We need a mount for the upper end of a rear damper, one on each side of the vehicle, ten a year. It stands out from the side of a frame rail.

Measure from the rail's outer face, at the middle of its 50 mm height. The damper's eye is 24 mm wide and 32 mm across. It turns on a steel sleeve 28 mm long, 18 mm outside, whose inner end must sit 50 mm from the face; a 28 mm collar on the sleeve's outer 3 mm keeps the eye from slipping off outward. An M12 x 55 bolt comes through the sleeve from outside and clamps it; there is no access from inside the rail. The eye must not wander inward off its sleeve. When the axle drops to its stop, the damper pulls down with about 3 kN, 62.5 mm from the face. Wet and dirty surroundings.

With no way to hold a nut, the thread has to be in the mount itself. I make it a plain round, 32 mm across and 50 mm long, turned from S235 bar and welded to the rail.

The outer 30 mm is tapped M12. The bolt reaches 55 - 28 = 27 mm into it, more than two diameters. The inner 20 mm is bored to 13 mm, so that the tap runs out into free space. The end face is wider than the 18 mm sleeve, so it also keeps the damper's eye in place without a washer.

At the weld, 3 kN on 62.5 mm bends the boss by 188 N m. A 32 mm round with a 13 mm bore then sees about 60 MPa, which mild steel carries with room for shocks.

CAD program (OpenSCAD, mm):

```openscad
// Damper boss.

$fn = 96;

RAIL_X = 245;
CRADLE_X = 300;

length = CRADLE_X - RAIL_X - 5;
outside_d = 32;
counterbore_d = 13;
counterbore_depth = 20;
bore_d = 12;
edge = 0.5;  // lead-in chamfer

// The profile, [radius, along], turned about the x axis.
rotate([0, 90, 0])
    rotate_extrude()
        polygon([
            // counterbore and bore
            [counterbore_d / 2 + edge, 0],
            [counterbore_d / 2, edge],
            [counterbore_d / 2, counterbore_depth],
            [bore_d / 2, counterbore_depth],
            [bore_d / 2, length - edge],
            [bore_d / 2 + edge, length],
            // outside
            [outside_d / 2 - edge, length],
            [outside_d / 2, length - edge],
            [outside_d / 2, edge],
            [outside_d / 2 - edge, 0]
        ]);
```
